Inside a motor's terminal box, six brass M4 studs have to be held and insulated at up to 285 V while a fitter tightens nuts on them. They stand in two rows of three at 13 mm pitch both ways, and each has a 7 mm foot, 1 mm thick, under a knurled body of 6.5 mm that ends 4.4 mm above the foot's underside and carries the lug. The carrier sits in an earthed metal pocket of 39 × 26 mm with 6.5 mm corners, 3 mm deep, over two M3 threads 6.5 mm either side of the centre, and has to keep 1.5 mm of solid insulation between studs and metal. Boards needed yearly: 3,000.

Tightened terminals need a base that does not creep when warm, so the board is a thermoset, phenolic, pressed round the studs. Moulding over foot and knurl holds them against pull and twist without further parts.

The plate is 38 × 25 × 5 mm and drops into the pocket with 0.5 mm all round. The studs' feet lie 2.6 mm above its underside. Round each stud a 10.5 mm post rises 1.5 mm, which lengthens the path over the surface and supports the body. The body stands 0.5 mm proud, so the lug is clamped on brass and not on plastic.

The two M3 screws sit in 7.4 mm counterbores with 1.5 mm of board under them. Washer and head take 2.9 of the 3.5 mm depth, so the earthed heads stay below the surface. About 1.9 mm of phenolic remains between counterbore and foot. Walls have 2° of draft.

CAD program (CadQuery, mm):

```python
"""Terminal board."""

import cadquery as cq

M4 = 4
CORE_DRAFT = 2
BOARD_L = 38
BOARD_W = 25
BOARD_T = 5
BOARD_R = 6
PITCH, POST_D, POST_H, BOARD_HOLE, BOARD_SINK, BOARD_GRIP = 13, 10.5, 1.5, 3.4, 7.4, 1.5
STUDS = dict(zip(("U1", "V1", "W1", "W2", "U2", "V2"), [(i * PITCH, j * PITCH / 2) for j in (1, -1) for i in (-1, 0, 1)]))
BOARD_HOLES = [(-PITCH / 2, 0), (PITCH / 2, 0)]
STUD_Z, STUD_L, STUD_BODY_D, STUD_BODY_L, STUD_FOOT_D, STUD_FOOT_L = 2.6, 15.5, 6.5, 4.4, 7, 1
STUD_NECK_D, STUD_THREAD_L = 3.55, 10.4  # rolled M4; two pitches stand out with a supply lug on


def make_terminal_stud():
    """Moulded in: the foot holds it down, the knurled body keeps it from turning and carries the lug."""
    foot = cq.Workplane("XY").circle(STUD_FOOT_D / 2).extrude(STUD_FOOT_L)
    body = cq.Workplane("XY").circle(STUD_BODY_D / 2).extrude(STUD_BODY_L)  # the knurl is drawn plain
    neck = cq.Workplane("XY").circle(STUD_NECK_D / 2).extrude(STUD_L)
    thread = cq.Workplane("XY", origin=(0, 0, STUD_L)).circle(M4 / 2).extrude(-STUD_THREAD_L)
    return foot.union(body).union(neck).union(thread)


def board_moulding():
    outline = cq.Sketch().rect(BOARD_L, BOARD_W).vertices().fillet(BOARD_R)
    board = cq.Workplane("XY").placeSketch(outline).extrude(BOARD_T, taper=CORE_DRAFT)
    posts = (
        cq.Workplane("XY", origin=(0, 0, BOARD_T))
        .pushPoints(list(STUDS.values()))
        .circle(POST_D / 2)
        .extrude(POST_H, taper=CORE_DRAFT)
    )
    sinks = (
        cq.Workplane("XY", origin=(0, 0, BOARD_GRIP))
        .pushPoints(BOARD_HOLES)
        .circle(BOARD_SINK / 2)
        .extrude(BOARD_T - BOARD_GRIP, taper=-CORE_DRAFT)
    )
    holes = cq.Workplane("XY").pushPoints(BOARD_HOLES).circle(BOARD_HOLE / 2).extrude(BOARD_T)
    return board.union(posts).cut(sinks).cut(holes)


board, stud = board_moulding(), make_terminal_stud()
for x, y in STUDS.values():
    board = board.cut(stud.translate((x, y, STUD_Z)))

result = board
```
